Each jaw of a bolt cutter turns on one of these bolts, which also ties it to a strap on either side.

Datum: the underside of the head. From there the bolt passes through:

- a toothed spring washer, 9.8 mm bore and 17 mm outside, which needs 1.1 mm of room to keep its spring;
- a strap, 4 mm; the jaw, 7 mm, with 0.1 mm of side play; a second strap, 4 mm. All three have 9.5 mm holes;
- a plain M8 washer, 1.6 mm, and an M8 lock nut, 8 mm high.

The jaw pulls with 19.7 kN at the rated cut, shared by the two straps, and with half as much again in an overload. The joint has to stay free when the nut is fully tight, at 10 Nm. The closed tool must go into a pocket 35 mm deep. Needed: 60,000 a year.

To keep the joint free under a tight nut, the nut must pull against the bolt and not against the straps. So the bolt has a plain shoulder as long as everything that must move: 1.1 + 4 + 7.1 + 4 = 16.2 mm. The washer seats on its end, where the bolt steps down to M8. With the washer's 8.4 mm bore this seat is a ring 0.5 mm wide, 14 mm². At 10 Nm the nut pulls with about 6.3 kN, or 450 MPa on the ring, against a strength of some 640 MPa in a 200 HV washer. The 25 kN usual for a class 10.9 M8 would give 1,800 MPa and press the washer down onto the strap, so the nut must not be tightened beyond 10 Nm.

The shank is 9.4 mm in the 9.5 mm holes. Shear is low, 19.7 kN over two sections, 142 MPa. Bending decides: 9.8 kN on each side at an arm of about 3.8 mm gives 37 Nm and 460 MPa, or 690 in the overload. Class 10.9 yields at about 940, so I use 23MnB4, hardened.

Cold heading suits this shape and number. The hexagon is 14 mm across flats and only 3.5 mm high, which keeps the bolt and nut within 30 mm overall. The thread starts clear of the shoulder, so none of it lies in a bearing face.

CAD program (CadQuery, mm):

```python
"""Jaw bolt."""

import cadquery as cq
from math import cos, pi, tan

BLADE_T = 7
JAW_HOLE = 9.5
PLAY = 0.1
STRAP_T = 4
TOOTHED_ROOM = 1.1  # its twisted teeth, 1.4 high when free, fill this and spring the straps onto the jaws
STRAP_Z = (BLADE_T + PLAY) / 2
STRAP_FACE = STRAP_Z + STRAP_T
JAW_BOLT = dict(flats=14, head=3.5, shank=JAW_HOLE - PLAY, shoulder=2 * STRAP_FACE + TOOTHED_ROOM, thread=8, length=26.5)
BOLT_POINT = 0.6


def head_profile(flats, head):
    """Radius and height round a chamfered head, before its hexagon is trimmed."""
    corner, crown = flats / 2 / cos(pi / 6) + 0.1, flats * 0.45
    return [(corner, 0), (corner, head - (corner - crown) * tan(pi / 6)), (crown, head), (0, head)]


def hex_bolt(flats, head, shank_profile):
    hexagon = cq.Workplane("XY").polygon(6, flats / cos(pi / 6)).extrude(30, both=True)
    return (
        cq.Workplane("XZ")
        .polyline(shank_profile + head_profile(flats, head))
        .close()
        .revolve(360, (0, 0, 0), (0, 1, 0))
        .intersect(hexagon)
    )


def shank_profile(shank, shoulder, thread, length, **_):
    r = thread / 2
    return [(0, -length), (r - BOLT_POINT, -length), (r, BOLT_POINT - length), (r, -shoulder), (shank / 2, -shoulder), (shank / 2, 0)]


result = hex_bolt(JAW_BOLT['flats'], JAW_BOLT['head'], shank_profile(**JAW_BOLT))
```
